- Leads the mains cable of an air shower down through a duct of filtered air into a closed electrical bay. No air may pass between duct, bay and room.
- Datum: top face of the bay's 1.2 roof sheet, on the cable's axis; sizes in mm.
- Below: that sheet has a 14 hole, and this part's foot is welded to it round the hole. A rubber end bush, 14.4 across and 15 long, is pushed up through it into this part.
- Above: the cabin's lid, with its underside at z 82.6, 1.2 thick, with a 16.5 hole. An M16 x 1.5 cable gland with 8 of thread goes in from outside and must find its thread here.
- Cable: 8.8 across, five cores.
- The nearest wall is 52 from the axis.
- Outside it is washed by clean air at room temperature.
- One per cabin, 300 a year.

This has to be a sealed sleeve and the gland's nut in one, so a thick-walled tube suits it: 20 mm outside with a 3 mm wall, sawn to 82.6 so that it fills the height between bay roof and lid. The weld runs all round its foot, which seals it there and keeps it from turning with the gland.

The 14 mm bore grips the rubber bush and leaves 2.6 mm round the cable. At the top it is drilled 14.5 and tapped M16 x 1.5. The gland reaches 6.8 mm below the lid, and 12 mm of thread takes it with room to spare; the drilling goes 4 mm deeper for the tap's lead. At the thread 2 mm of wall is left.

The end face reaches 1.75 mm beyond the lid's 16.5 hole all round, so tightening the gland clamps the lid on to the tube. Dry, that joint is not airtight: air from the duct can creep over the sawn end into the lid's hole, and on under the gland's collar to the room or down its thread to the bay. So the gland's thread and the underside of its collar are coated with neutral-cure silicone before it is screwed in, which shuts both ways. A gland that has been taken out is cleaned and coated afresh.

It is 304 because powder coat would not reach down a 14 mm bore and has to be kept off the thread. The outside is painted like the duct.

The part in FreeCAD (millimetres):

```python
"""Supply conduit."""

import FreeCAD as App
import Part
from FreeCAD import Vector

HEIGHT = 2100
T = 1.2
BAY_ROOF = 2015
CONDUIT, CONDUIT_WALL, CONDUIT_LENGTH, CONDUIT_THREAD = 20, 3, HEIGHT - BAY_ROOF - 2 * T, 12
CONDUIT_BORE = CONDUIT - 2 * CONDUIT_WALL
CONDUIT_TAP = 16  # M16 x 1.5; the gland is set in silicone, on its thread and under its collar
CONDUIT_DRILL = (14.5, 16)


def boss(d, z0, z1):
    return Part.makeCylinder(d / 2, z1 - z0, Vector(0, 0, z0))


conduit = boss(CONDUIT, 0, CONDUIT_LENGTH)
conduit = conduit.cut(boss(CONDUIT_BORE, 0, CONDUIT_LENGTH))
conduit = conduit.cut(boss(CONDUIT_DRILL[0], CONDUIT_LENGTH - CONDUIT_DRILL[1], CONDUIT_LENGTH))
conduit = conduit.cut(boss(CONDUIT_TAP, CONDUIT_LENGTH - CONDUIT_THREAD, CONDUIT_LENGTH))

result = conduit.removeSplitter()
Part.show(result)
```
